- One of the three main members across a router table, which is a welded ladder 2100 mm wide.
- Datum: middle of the member; x along it.
- Ends: closed by welded plates 4.76 mm thick, which finish at x = ±1050.
- Sides: the table's long members, 76.2 mm wide, butt against it with their centres at x = ±1012 and are welded.
- Below: feet centred at x = ±1045.
- Above: a bearing strip 2080 x 38 mm, welded on and milled later.
- Height between feet and strip: up to 170 mm.
- Load: a ninth of 1000 kg, spread along it. The sag should stay near 0.1 mm, as the work lies on it.
- The finished ladder is welded tight all round, then painted.
- Indoors, foam dust. 180 a year.

Stiffness decides the section, not strength. A 152.4 x 76.2 mm box tube with 4.76 mm walls, set on edge, has I = 5.9 x 10⁶ mm⁴. With 1090 N spread over the 2090 mm between feet it sags 5WL³/384EI = 0.10 mm, at a stress below 4 N/mm². Laid flat, the same tube would sag about three times as much.

S235 tube is sawn to 2090.5 mm, which is 2100 less the two end plates. The square ends need no other work. The long members are of the same tube, also sawn square. Their inner upright walls butt on its flat sides and their outer ones on the edges of the end plates, but their top and bottom walls face its 10 mm corner radii, across a gap that opens from 1.5 mm at the root to 10 mm at the surface. These grooves are filled with weld, and ground flush underneath before the feet go on. The flat top is wide enough to weld the 38 mm strip along both edges.

The end plates seal the tube. A 7 mm hole in the middle of the underside lets hot air out during welding. It faces down, so dust doesn't settle into it.

The model, in FreeCAD:

```python
"""Cross member."""

import FreeCAD as App
import Part
from FreeCAD import Vector

WALL, TUBE_R = 4.76, 10  # the tube's wall, and its outside corner radius
VENT_D = 7  # lets the air out of a welded hollow
TABLE_W = 2100
RUNG_W, RUNG_H = 76.2, 152.4


def rounded_bar(length, w, h, r):
    """A bar along x, centred on the origin, with its long edges rounded."""
    bar = Part.makeBox(length, w, h, Vector(-length / 2, -w / 2, -h / 2))
    long_edges = [e for e in bar.Edges if e.BoundBox.XLength > length / 2]
    return bar.makeFillet(r, long_edges)


def tube(length, w, h, wall=WALL, r=TUBE_R):
    outside = rounded_bar(length, w, h, r)
    inside = rounded_bar(length, w - 2 * wall, h - 2 * wall, r - wall)
    return outside.cut(inside)


length = TABLE_W - 2 * WALL

member = tube(length, RUNG_W, RUNG_H)
vent = Part.makeCylinder(VENT_D / 2, WALL + 2, Vector(0, 0, -RUNG_H / 2 - 1))
member = member.cut(vent)

result = member
Part.show(result)
```
